A wall divides a machine cabinet into a control bay and a pump bay. It fills 400 mm between uprights and 697 mm from floor to top rail. From its lower front corner (across, up), air units bolt on by M5 at (49, 237), (271, 237), (59, 522), (121, 522), (139, 442) and (201, 442), with no access to the back once the pumps are in. The pump unit's legs tie to it by M6 at (30, 602) and (370, 602). Its cylinder screws, heads 16 mm across, must come out through the wall at 140 and 200 across, 619 and 669 up. Grommets for 32 mm holes sit at (112, 372), (288, 372) and (239, 644), a pressed-in M6 earth stud at (55, 102), and 26 cables and tubes cross near the floor around (280, 19). 60 a year.

The wall carries a few kilograms of air units and steadies the pump unit's legs, so 2 mm S235 sheet is enough, welded along its edges to floor, uprights and rail. It stays flat. All its work is in the holes. A laser cuts most of them with the outline; those for the nuts and the earth stud are drilled.

As nobody can hold a nut behind it later, the six M5 points are 6.4 mm holes for self-clinching nuts. The cylinder screws get 20 mm holes, 2 mm clear all round their heads, so the cylinder can be changed with the wall in place. The tie holes are 6.6 mm, which lets the pump unit settle on its own feet before it is drawn up.

For the cables I cut one slot of 150 x 30 mm with 6 mm corners. It takes the cables in rows. On a bare sheet edge they would chafe, some of them at mains voltage, so the slot is lined all round with slotted nylon edging for 2 mm sheet, which bends round the corners and is pushed on once the wall is welded in. The edging is at most 5 mm deep overall, as the pump unit's rear leg stands against the wall 5 mm from the slot's end. The slot's lower edge stays 10 mm above the floor, which leaves at least 5 mm to weld below the edging; a strip of 4 mm would take the weld, but no edging above it.

CAD program (CadQuery, mm):

```python
"""Partition, drawn flat as seen from the pump bay: x runs back from the cabinet's front, y up from the ground (y and z in the comments below).
The wall's lower front corner is at (20, 98)."""

import cadquery as cq

CLEAR = {3: 3.4, 4: 4.5, 5: 5.5, 6: 6.6, 8: 9, 10: 11, 12: 13.5}
CLINCH = {4: (5.4, 7.9), 5: (6.4, 8.7)}  # self-clinching nuts: hole, body
DEPTH = 440
HEIGHT = 720
BASE = 95  # the cabinet's underside above the ground
TUBE = 20
INNER_D = DEPTH - 2 * TUBE
FLOOR_T = 3
PARTITION_T = 2
GROMMET_D = 32
TRUNK_Y, TRUNK_Z, TRUNK_W, TRUNK_H = 300, 123, 150, 30  # cable way, 10 above the cabinet's floor for the weld and the nylon edging
ISLAND_AT, ISLAND_HOLES, FILTER_AT, FEED_AT, EAR_HOLES = (180, 335), 222, (110, 620), (190, 540), 62  # y, z on the partition
AIR_UNIT_HOLES = [(y + u, z) for (y, z), pitch in ((ISLAND_AT, ISLAND_HOLES), (FILTER_AT, EAR_HOLES), (FEED_AT, EAR_HOLES)) for u in (-pitch / 2, pitch / 2)]
EARTH_AT = (75, 200)
LEG_TIE_Z = 700
CHEEK_YS = (50, 390)
A_Y = 132
B_Y = 308
DRIVE_Y = 190
CYLINDER_Z = 702
CYLINDER_H = 80
CYLINDER_HOLES = [(y, z) for y in (-30, 30) for z in (15, 65)]
ACCESS_D = 20
WALL_WAYS = ((A_Y, 470), (B_Y, 470), (DRIVE_Y + 69, CYLINDER_Z + CYLINDER_H / 2))  # air tubes

trunk_way = (
    cq.Workplane("XY")
    .center(TRUNK_Y, TRUNK_Z)
    .rect(TRUNK_W, TRUNK_H)
    .extrude(PARTITION_T)
    .edges("|Z")
    .fillet(6)
)

partition = (
    cq.Workplane("XY")
    .moveTo(TUBE, BASE + FLOOR_T)
    .rect(INNER_D, HEIGHT - TUBE - FLOOR_T, centered=False)
    .extrude(PARTITION_T)
    .cut(trunk_way)
    .pushPoints(WALL_WAYS)
    .circle(GROMMET_D / 2)
    .cutBlind(PARTITION_T)
    .pushPoints([(y, LEG_TIE_Z) for y in CHEEK_YS])
    .circle(CLEAR[6] / 2)
    .cutBlind(PARTITION_T)
    .pushPoints(AIR_UNIT_HOLES)
    .circle(CLINCH[5][0] / 2)
    .cutBlind(PARTITION_T)
    .pushPoints([(DRIVE_Y + y, CYLINDER_Z + z) for y, z in CYLINDER_HOLES])
    .circle(ACCESS_D / 2)
    .cutBlind(PARTITION_T)
    .pushPoints([EARTH_AT])
    .circle(6 / 2)
    .cutBlind(PARTITION_T)
)

result = partition
```
